Users of a two-hole punch need the stack centred on the holes. This part slides sideways under the punch's deck and gives the paper's end something to rest against.

Datum: centre line, deck underside.
- Punched edges: 127, 152.4, 177.8, 203.2, 210, 215.9, 254, 279.4 and 297 mm. The setting is read at the centre line through a deck window reaching 16.5 mm either side.
- Slots at the deck's ends, 49.3 mm out, are 14.6 mm wide and open to 4.5 mm down.
- A leaf spring presses up from 1 mm below the datum, with a 4.7 mm gap in its ends.
- A fixed bar, top 2 mm down, has its outer edge 10.75 mm from centre on the side away from the paper's end.
- Paper lies 2 mm above the datum, up to 2.65 mm thick.
- It must not pull right out.
- Overall width in the carton: 210 mm.
- 200,000 a year.

One strip can be fence, scale and slide together. It is 1 mm DC01, 14 mm wide, which fills the height above the spring and leaves 0.3 mm a side in the slots. Nickel plating keeps it bright where fingers slide it.

The end is bent up into a fence that stands at least 11.5 mm above the paper bed. Ticks are pressed 0.1 mm deep at half of each paper length from the fence's face, so the right one appears at the centre line. Ticks alone wouldn't do: the window shows those for 203.2, 210 and 215.9 mm together, and a user couldn't tell which to set. So 5, 6, 7, 8, A5, 8.5, 10, 11 and A4 are stamped beside them, 2 mm high and 0.1 mm deep, in the 2.9 mm between the ticks' ends and the strip's edges. A5 is on the opposite edge from its neighbours: it is 2.7 mm wide and 8.5 is 4.2 mm, so with their ticks 2.95 mm apart they would overlap by 0.5 mm on one edge. The marks are upright as seen from the punch's grip end, where the paper goes in.

The farthest setting is 148.5 mm. A catch bent down 2.2 mm meets the bar's outer edge at 151 mm, just past it. It is 3.5 mm wide to pass the spring's gap, and it is lanced after the strip has been slid in. The strip is 181 mm long, so its round tail is still 13.5 mm beyond the window at that stop, held under the deck. With the fence it takes 182 mm of the carton. A 4 mm hole lies near the fence.

The part in CadQuery (millimetres):

```python
"""Paper guide. As set, with its catch."""

from math import pi, sqrt
import cadquery as cq

LOOP_X = 8.5
LOOP_W = 4.5
GUIDE_T = 1
GUIDE_W = 14
GUIDE_L = 181
GUIDE_BEND_R = 1
GUIDE_FAR = 151
CATCH_W = 3.5
CATCH_H = 2.2
CATCH_R = 0.5
CATCH_X = GUIDE_FAR + LOOP_X + LOOP_W / 2
FENCE_NEAR_H, FENCE_FAR_H, FENCE_R = 17.5, 14.5, 1
GUIDE_HOLE_D, GUIDE_HOLE_X, GUIDE_TAIL_R = 4, 12, 8.5
PAPER_SIZES = (127, 152.4, 177.8, 203.2, 210, 215.9, 254, 279.4, 297)  # 5 to 8 inch, A5, letter, 10 inch, letter, A4
TICK_L, TICK_W, TICK_DEPTH = 8, 1.1, 0.1
MARKS = ("5", "6", "7", "8", "A5", "8.5", "10", "11", "A4")  # one for each paper size
MARK_Y = (GUIDE_W / 2 + TICK_L / 2 + TICK_DEPTH) / 2  # midway between the ticks' ends and the strip's edge
FIGURE_PITCH = 1.5
# The marks' figures, 2 mm high about their middle: an outline, then any islands in it
FIGURES = {
    ".": [[(-0.15, -1), (0.15, -1), (0.15, -0.7), (-0.15, -0.7)]],
    "0": [[(-0.6, -1), (0.6, -1), (0.6, 1), (-0.6, 1)], [(-0.3, -0.7), (0.3, -0.7), (0.3, 0.7), (-0.3, 0.7)]],
    "1": [[(0, -1), (0.3, -1), (0.3, 1), (0, 1), (-0.4, 0.6), (-0.4, 0.2), (0, 0.6)]],
    "4": [[(0.3, -1), (0.6, -1), (0.6, 1), (0.3, 1), (0.3, 0), (-0.3, 0), (-0.3, 1), (-0.6, 1), (-0.6, -0.3), (0.3, -0.3)]],
    "5": [[(-0.6, -1), (0.6, -1), (0.6, 0.15), (-0.3, 0.15), (-0.3, 0.7), (0.6, 0.7),
           (0.6, 1), (-0.6, 1), (-0.6, -0.15), (0.3, -0.15), (0.3, -0.7), (-0.6, -0.7)]],
    "6": [[(-0.6, -1), (0.6, -1), (0.6, 0.15), (-0.3, 0.15), (-0.3, 0.7), (0.6, 0.7), (0.6, 1), (-0.6, 1)],
          [(-0.3, -0.7), (0.3, -0.7), (0.3, -0.15), (-0.3, -0.15)]],
    "7": [[(-0.3, -1), (0, -1), (0.6, 0.7), (0.6, 1), (-0.6, 1), (-0.6, 0.7), (0.3, 0.7)]],
    "8": [[(-0.6, -1), (0.6, -1), (0.6, 1), (-0.6, 1)],
          [(-0.3, -0.7), (0.3, -0.7), (0.3, -0.15), (-0.3, -0.15)], [(-0.3, 0.15), (0.3, 0.15), (0.3, 0.7), (-0.3, 0.7)]],
    "A": [[(-0.6, -1), (-0.3, -1), (-0.3, -0.3), (0.3, -0.3), (0.3, -1), (0.6, -1), (0.6, 0.5), (0.2, 1), (-0.2, 1), (-0.6, 0.5)],
          [(-0.3, 0), (0.3, 0), (0.3, 0.4), (0.1, 0.7), (-0.1, 0.7), (-0.3, 0.4)]],
}


def bent_lug(plane, t, radius, drop, width):
    """A lug that is bent down from sheet: the sheet lies on v = 0, the lug's outer face on u = 0."""
    root = -radius - 2 * t
    return (
        cq.Workplane(plane)
        .moveTo(root, 0)
        .lineTo(-t - radius, 0)
        .tangentArcPoint((-t, -radius), relative=False)
        .lineTo(-t, -drop)
        .lineTo(0, -drop)
        .lineTo(0, -radius)
        .tangentArcPoint((-t - radius, t), relative=False)
        .lineTo(root, t)
        .close()
        .extrude(width / 2, both=True)
    )


def guide_strip():
    """The guide as it is slid in: the fence's inner face lies on x = 0, the strip's underside on z = 0."""
    half = GUIDE_W / 2
    tail_x = GUIDE_L - GUIDE_TAIL_R
    guide = (
        cq.Workplane("XZ")
        .moveTo(tail_x, 0)
        .lineTo(GUIDE_BEND_R, 0)
        .tangentArcPoint((-GUIDE_T, GUIDE_BEND_R + GUIDE_T), relative=False)
        .lineTo(-GUIDE_T, FENCE_NEAR_H)
        .lineTo(0, FENCE_NEAR_H)
        .lineTo(0, GUIDE_T + GUIDE_BEND_R)
        .tangentArcPoint((GUIDE_BEND_R, GUIDE_T), relative=False)
        .lineTo(tail_x, GUIDE_T)
        .close()
        .extrude(half, both=True)
    )
    # the fence's sloping top
    fence = (
        cq.Workplane("YZ")
        .polyline([(-half, 0), (half, 0), (half, FENCE_FAR_H), (-half, FENCE_NEAR_H)])
        .close()
        .extrude(GUIDE_L, both=True)
        .edges("|X and (not <Z)")
        .fillet(FENCE_R)
    )
    guide = guide.intersect(fence)
    # round tail and hanging hole
    arc_x = tail_x + sqrt(GUIDE_TAIL_R**2 - half**2)
    tail = (
        cq.Workplane("XY")
        .moveTo(tail_x, -half)
        .lineTo(arc_x, -half)
        .threePointArc((GUIDE_L, 0), (arc_x, half))
        .lineTo(tail_x, half)
        .close()
        .extrude(GUIDE_T)
    )
    hole = cq.Workplane("XY").center(GUIDE_HOLE_X, 0).circle(GUIDE_HOLE_D / 2).extrude(GUIDE_T)
    guide = guide.union(tail).cut(hole)

    def ticks(z):
        return (
            cq.Workplane("XY", origin=(0, 0, z))
            .workplane(invert=True)
            .pushPoints([(size / 2, 0) for size in PAPER_SIZES])
            .rect(TICK_W + 2 * TICK_DEPTH, TICK_L + 2 * TICK_DEPTH)
            .extrude(TICK_DEPTH, taper=45)
        )

    # a pressed tick stands at the punch's centre line when its paper size is set
    guide = guide.union(ticks(0)).cut(ticks(GUIDE_T))

    # the marks are upright as seen from the punch's grip end, toward +y; the underside stays flat beneath them
    top = cq.Plane(origin=(0, 0, GUIDE_T), xDir=(-1, 0, 0), normal=(0, 0, 1))
    for size, mark in zip(PAPER_SIZES, MARKS):
        mark_v = MARK_Y if mark == "A5" else -MARK_Y  # A5 has no room beside its neighbours
        for n, figure in enumerate(mark):
            mark_u = (n - (len(mark) - 1) / 2) * FIGURE_PITCH - size / 2
            stamp = cq.Workplane(top)
            for outline in FIGURES[figure]:
                stamp = stamp.polyline([(mark_u + u, mark_v + v) for u, v in outline]).close()
            guide = guide.cut(stamp.extrude(-TICK_DEPTH))
    return guide


length = pi / 2 * (CATCH_R + GUIDE_T / 2) + CATCH_H - CATCH_R
slot = (
    cq.Workplane("XY")
    .box(length, CATCH_W, GUIDE_T, centered=(False, True, False))
    .translate((CATCH_X + GUIDE_T + CATCH_R - length, 0, 0))
)
catch_plane = cq.Plane(origin=(CATCH_X, 0, 0), xDir=(-1, 0, 0), normal=(0, 1, 0))
catch = bent_lug(catch_plane, GUIDE_T, CATCH_R, CATCH_H, CATCH_W)

result = guide_strip().cut(slot).union(catch)
```
